Each hand pump has two hinge pins in its lever's fork: one is the pivot, the other drives the plunger. One design should serve both places.
- The fork is 33 mm wide outside and 21.5 mm inside, with 10 mm reamed holes in both cheeks.
- Between the cheeks is either a fixed lug, 21 mm wide with a 10 mm hole, or a plunger head, 20 mm wide with a 10.1 mm slot in which the pin slides about 2 mm each stroke.
- The larger load is 6.2 kN, from the plunger head.
- The lever swings through 40°, greased, with grit about.
- The pin goes in from one side, must not work out, and must come out for service.
- Two a pump, so 8,000 a year.

The drive position decides: the pin bends and rubs at once. It is 16MnCr5, case-hardened to 58 HRC, ground to 9.95 mm and blackened.

Taken as a beam between the middles of the cheeks, with the load spread over 20 mm, it sees 3.1 kN × 8.6 mm = 27 N·m. That is about 276 MPa in bending. Shear is only 40 MPa.

A 13 mm head, 2.5 mm thick, stops it on one side. On the other, a 7 mm groove, 1.1 mm wide, takes a standard E-clip, which comes off with a screwdriver. The groove starts 34.5 mm from the head and leaves the 0.9 mm clip 0.2 mm of room, so the 33 mm fork has 1.7 mm of end play. Under the head the pin is relieved to 9.5 mm, where the grinding wheel cannot reach the corner. A tapered tip helps it through three holes in a row.

CAD program (CadQuery, mm):

```python
"""Pin."""

import cadquery as cq

PLAY = 0.05  # of pins and plunger in their reamed holes
PIN_D, PIN_HEAD_D, PIN_HEAD_H, PIN_L, CLIP_AT, CLIP_D, CLIP_W = 10, 13, 2.5, 38, 34.5, 7, 1.1  # for E-clips DIN 6799
PIN_FORM = [(4.2, -PIN_L), ((PIN_D - PLAY) / 2, 0.8 - PIN_L), ((PIN_D - PLAY) / 2, 0), (PIN_HEAD_D / 2, 0), (PIN_HEAD_D / 2, PIN_HEAD_H - 0.7), (PIN_HEAD_D / 2 - 0.7, PIN_HEAD_H)]
GROOVES = [(CLIP_D, -CLIP_AT - CLIP_W, -CLIP_AT), (9.5, -CLIP_W, 0)]  # (root diameter, z from, z to)


def spin(form):
    """Revolves an outline about the z axis, closed along that axis."""
    ends = [(0, form[-1][1]), (0, form[0][1])]
    return cq.Workplane("XZ").polyline(form + ends).close().revolve(360, (0, 0, 0), (0, 1, 0))


def groove(body, grooves):
    for d, z0, z1 in grooves:
        ring = (
            cq.Workplane("XZ")
            .polyline([(d / 2, z0), (30, z0), (30, z1), (d / 2, z1)])
            .close()
            .revolve(360, (0, 0, 0), (0, 1, 0))
        )
        body = body.cut(ring)
    return body


pin = groove(spin(PIN_FORM), GROOVES)

result = pin
```
